Three posts, 90,000 a year, hold a brake's fixed plate at a set distance from its magnet, with an M2.5 screw through each that clamps with about 1.2 kN. Between the two faces lie a 2.9 mm armature and a 3.4 mm lined disc, and 0.2 mm must be left over, although the measured height of the two varies by 0.05 mm either way. The armature slides along the posts in notches 4.62 mm wide and pushes sideways on each with about 12 N.

The length is what counts: 2.9 + 3.4 + 0.2 = 6.5 mm. A scatter of 0.05 mm would eat a quarter of the gap, and tighter limits on armature and linings would cost more than sorting. So the spacer is ground in five lengths 0.02 mm apart, with 6.5 mm in the middle, and picked to suit the measured parts.

It is a plain tube, sawn from precision S235 tube and ground on both ends. The outside is 4.5 mm, which leaves the armature 0.06 mm a side to slide. The bore is 2.6 mm, so the screw keeps the spacer in place within 0.05 mm.

The ring section is π/4 × (4.5² − 2.6²) = 10.6 mm², and 1.2 kN gives 113 MPa, about half of this steel's yield. The armature's 12 N is far below what friction at the clamped ends holds.

The model, in build123d:

```python
"""Spacer. Sets the brake's gap: ground in lengths 0.02 apart, and picked by the measured height of armature and lined disc. The middle length is drawn."""

from build123d import *

YOKE_L = 16.7
YOKE_END = 102
YOKE_AT = YOKE_END - YOKE_L
BRAKE_GAP = 0.2
ARMATURE_T = 2.9
DISC_T = 1
LINING_T = 1.2
ARMATURE_AT = YOKE_AT - BRAKE_GAP - ARMATURE_T
DISC_AT = ARMATURE_AT - LINING_T - DISC_T
BRAKE_PLATE_END = DISC_AT - LINING_T
SPACER_L = YOKE_AT - BRAKE_PLATE_END
SPACER_D = 4.5
SPACER_BORE = 2.6
MIN = (Align.CENTER, Align.CENTER, Align.MIN)
outside = SPACER_D
bore = SPACER_BORE
height = SPACER_L

with BuildPart() as ring:
    Cylinder(outside / 2, height, align=MIN)
    Hole(bore / 2)

result = ring.part
```
